Four posts join the side and end walls of an oil-filled transformer tank. Design one that suits every corner.

Measure from the upright line where the walls' outer faces would meet, and from the pan's rim upward. Each wall is 1.75 mm sheet and stops 50 mm short of that line; the outside should be flush. The wall's first upright fold, which stiffens it, begins within 21 mm of that end. The post stands on the pan's rim, which has a square corner and is 4 mm wide, from 1.75 to 5.75 mm inside the outer faces. A closing plate lies on the post's top at 936 mm, and a frame lies against its outer faces from 929 mm up.

An internal fault brings 0.3 bar, and the oil's head adds 0.09 at the foot. In a crane lift the tank hangs from its frame; if the posts alone carried 2,300 kg, each would bear 5.6 kN. The joints must hold hot oil for decades outdoors. Annual quantity: 2,400.

Pressure tries to open a tank's corners, so I keep the welds away from them. The post is one sheet bent round the corner, and its seams to the walls lie 50 mm away on the flats.

The thickness follows from the rim. Flush outside, a post of the walls' own 1.75 mm would end exactly where the rim begins and have nothing to stand on. At 3 mm it laps the rim by 1.25 mm along its flats. With a 10 mm inside radius the bend also lands on the rim's square corner, overhanging it by only 0.25 mm; a larger radius would leave more of it hanging.

Strength is ample. The section is about 276 mm², so 5.6 kN in a lift makes 20 MPa. An internal fault bends it harder. If only the walls' first folds hold it, 71 mm from the corner, 0.39 bar brings 0.039 × 71² / 2 = 98 N·mm on each millimetre of height. In 3 mm sheet that makes 66 MPa, against a yield of 235 MPa.

S235 suits both the bend and the long oil-tight welds. The blank is laser-cut, 936 mm long, bent once over a radius punch, and painted with the tank.

The model, in build123d:

```python
"""Corner post. The tank's round corner. It stands on the pan's rim, with a flush seam to each wall.
Drawn lying down: the line where the walls' outer faces would meet is the y axis, the foot is at y = 468 and the top at y = -468. pan_top (the rim) and wall_z are heights above the ground."""

from build123d import *

pan_top = 181
wall_height = 940
wall_z = 177
wall_top = wall_z + wall_height
corner_leg, corner_t, corner_r = 50, 3, 10
corner_path = [(-corner_leg, -corner_t / 2), (-corner_t / 2, -corner_t / 2), (-corner_t / 2, -corner_leg)]


def outline(corners, plane=Plane.XZ):
    """A closed outline through (u, v) corners; a third number rounds that corner."""
    with BuildSketch(plane) as sketch:
        with BuildLine():
            Polyline(*[c[:2] for c in corners], close=True)
        make_face()
        for u, v, radius in (c for c in corners if len(c) == 3):
            fillet(sketch.vertices().sort_by_distance((u, v, 0))[0], radius)
    return sketch.sketch


def bent_section(path, t, radius, plane=Plane.XZ):
    """The edge view of sheet t thick, bent along a middle line with this inner radius."""
    points = [Vector(p) for p in path]
    ways = [(b - a).normalized() for a, b in zip(points, points[1:])]
    sides = {1: [], -1: []}
    for point, before, after in zip(points, ways[:1] + ways, ways + ways[-1:]):
        mitre = Vector(0, 0, 1).cross(before + after) / (1 + before.dot(after))
        turn = before.cross(after).Z
        for side, corners in sides.items():
            corner = point + mitre * side * t / 2
            corners.append((corner.X, corner.Y, radius + t * (turn * side < 0)) if turn else (corner.X, corner.Y))
    return outline(sides[-1] + sides[1][::-1], plane)


with BuildPart() as post:
    extrude(bent_section(corner_path, corner_t, corner_r), (wall_top - pan_top) / 2, both=True)

result = post.part
```
